- Lifts a toy's hinged head once per turn of a crank in that head, by pushing off a pin fixed to the body.
- Datum: crank axis, at the outer face of the head's gearbox; x forward, z up, in mm.
- Head hinge at (-6.4, -37.3). With the head shut, the 4.9 mm pin's centre is 11.5 from the crank axis, 50° below forward.
- Head angle against crank turn, alike both ways from home: shut to 10°, up 18° at 70°, held to 148°, down by 3.4° at 180°.
- The crank's end is 4.6 mm round with one flat 1.8 mm from its axis, from 9.2 to 3.0 deep. At home the flat faces backward and 29° up. The crank turns with its top going forward. It has a hole for a 2.2 mm tapping screw in its end.
- Gearbox bore: 7.35 mm at the face, 7.1 mm at 9 deep.
- The pin's arm begins 4.6 outside the face.
- Load: head of about 1.4 N, 35 mm ahead of the hinge. The crank has 54 mN m.
- 150,000 a year.

The flank follows from the head angles: for each crank position I place the pin as the head sees it, and draw the curve that touches it. The distance from axis to pin grows from 11.5 to 21.2 mm. A smooth cosine rise over 60° has a steepest slope of 0.47, so the head asks 1.4 × 35 × 0.47 = 23 mN m of the crank before friction. The flank is steep there: it pushes the pin 47.5° off the pin's path, 31.7 mm from the hinge. With a friction coefficient of 0.2 the force is 1.4 × 35 / (31.7 × (cos 47.5° − 0.2 × sin 47.5°)) = 2.9 N. The pin slides 23.8 mm per radian of the crank, which adds 0.2 × 2.9 × 23.8 = 14 mN m, and the journal adds 0.2 × 2.9 × 3.5 = 2. That makes about 39 of the crank's 54.

Acetal slides on the pin without much wear, and a moulded outline costs no more for being an odd curve.

The cam is 3 mm thick and starts 0.3 mm off the gearbox, which leaves 1.3 mm to the pin's arm. A 9.4 mm long journal behind it runs in the bore and supports the crank at the same time. Inside, a seat with one flat takes the crank's end, so the cam can only go on in time. A screw sunk in a well pulls a 1.5 mm web against the crank.

CAD program (build123d, mm):

```python
"""Cam. The origin is on the crank's axis at the cam's inner face, 0.3 mm outside the gearbox's face, and Z points outward.
X points the way that the crank's flat faces, at home backward and 29° up; Y then points forward and 61° up.
NECK (the head's hinge), TONGUE_ROOT and what follows from them are places in the whole toy, as x forward and z up."""

from math import atan2, cos, degrees, dist, pi, radians, sin, tan
from build123d import *

TAPER = 0.8
CLEAR = 2.5
WELL = 4.7
NECK = (17, 49)
HEAD_LIFT, HEAD_NOD = 18, 3.4  # at the end of its stroke the head nods, and sets the tongue's tip down on the bait


def polar(start, reach, angle):
    return start[0] + reach * cos(radians(angle)), start[1] + reach * sin(radians(angle))


def bearing(start, end):
    return degrees(atan2(end[1] - start[1], end[0] - start[0]))


TONGUE_ROOT, TONGUE_SLOPE = (42, 60), 29
FOLDED = 6
THROW = 15
ROD_L = 30
WRIST_H = 14
WRIST_BACK = 20


def along_tongue(s, h):
    return polar(polar(TONGUE_ROOT, s, -TONGUE_SLOPE), h, 90 - TONGUE_SLOPE)


WRIST = along_tongue(FOLDED - WRIST_BACK, WRIST_H)
CRANK = polar(WRIST, ROD_L - THROW, 180 - TONGUE_SLOPE)
HEAD_HALF = 15
CAM_BASE, CAM_PIN_D, CAM_W = 9, 5, 3
CAM_DWELL, CAM_RISE, CAM_NOD = 10, 70, 148  # degrees of the crank from home: the head starts to lift, is up, and starts to nod
CAM_PIN = polar(CRANK, CAM_BASE + CAM_PIN_D / 2, -50)
CAM_Y = HEAD_HALF + 0.3
CAM_FOOT = 5.9
CAM_WEB = (12, 13.5)
KEY_D = 4.6
KEY_FLAT = 1.8
Z = Vector(0, 0, 1)
HOME = 180 - TONGUE_SLOPE
CUT = Mode.SUBTRACT


def pin(at, d, length, way=Z):
    return Solid.make_cylinder(d / 2, length, Plane(at, z_dir=way))


def peg(at, d, length, way=Z, draft=TAPER):
    """A round boss or hole, d across at its start, that narrows by the draft."""
    return Solid.make_cone(d / 2, d / 2 - length * tan(radians(draft)), length, Plane(at, z_dir=way))


def well(at, d, length, way=Z):
    """A peg that is d across at its end."""
    return peg(at, d + 2 * length * tan(radians(TAPER)), length, way)


def brick(x0, x1, y0, y1, z0, z1, draft=0.0):
    """A block of these sizes at z0 that narrows toward z1 by the draft."""
    if not draft:
        return Solid.make_box(abs(x1 - x0), abs(y1 - y0), abs(z1 - z0), Plane((min(x0, x1), min(y0, y1), min(z0, z1))))
    (x0, x1), (y0, y1) = sorted((x0, x1)), sorted((y0, y1))
    rims = [[(x0 + e, y0 + e, z), (x1 - e, y0 + e, z), (x1 - e, y1 - e, z), (x0 + e, y1 - e, z)] for z, e in ((z0, 0), (z1, abs(z1 - z0) * tan(radians(draft))))]
    return Solid.make_loft([Wire.make_polygon(rim) for rim in rims], ruled=True)


def crank_key(foot, length, play=0.0):
    """The crank's end has one flat, so that the cam goes on in one position only."""
    return peg((0, 0, foot), KEY_D + play, length, draft=0.5) & brick(-KEY_D, KEY_FLAT + play / 2, -KEY_D, KEY_D, foot, foot + length, 0.5)


def head_lift(turn):
    """How far the head stands open when the crank has turned so far from home."""
    ease = lambda start, end: (1 - cos(pi * min(max((abs(turn) - start) / (end - start), 0), 1))) / 2
    return HEAD_LIFT * ease(CAM_DWELL, CAM_RISE) - HEAD_NOD * ease(CAM_NOD, 180)


def cam_pitch(turn):
    """Where the fixed pin's centre then lies on the cam."""
    pin_in_head = polar(NECK, dist(NECK, CAM_PIN), bearing(NECK, CAM_PIN) - head_lift(turn))
    return polar((0, 0), dist(CRANK, pin_in_head), HOME - bearing(CRANK, pin_in_head) - turn)


flank = [polar(cam_pitch(t), CAM_PIN_D / 2, bearing(cam_pitch(t - 0.01), cam_pitch(t + 0.01)) - 90) for t in range(-180, 180, 4)]
foot, web, seat = (y - CAM_Y for y in (CAM_FOOT, *CAM_WEB))
with BuildPart() as cam:
    with BuildSketch():
        with BuildLine():
            Spline(flank, periodic=True)
        make_face()
    extrude(amount=CAM_W, dir=Z)
    add(peg((0, 0, 0), 7.05, -foot, -Z, 0.5))
    add([crank_key(foot, web - foot, 0.06), peg((0, 0, foot), KEY_D + 0.5, 0.8, draft=45)], mode=CUT)
    add([well((0, 0, CAM_W), WELL - 0.1, CAM_W - seat, -Z), pin((0, 0, web), CLEAR, seat - web)], mode=CUT)

result = cam.part
```
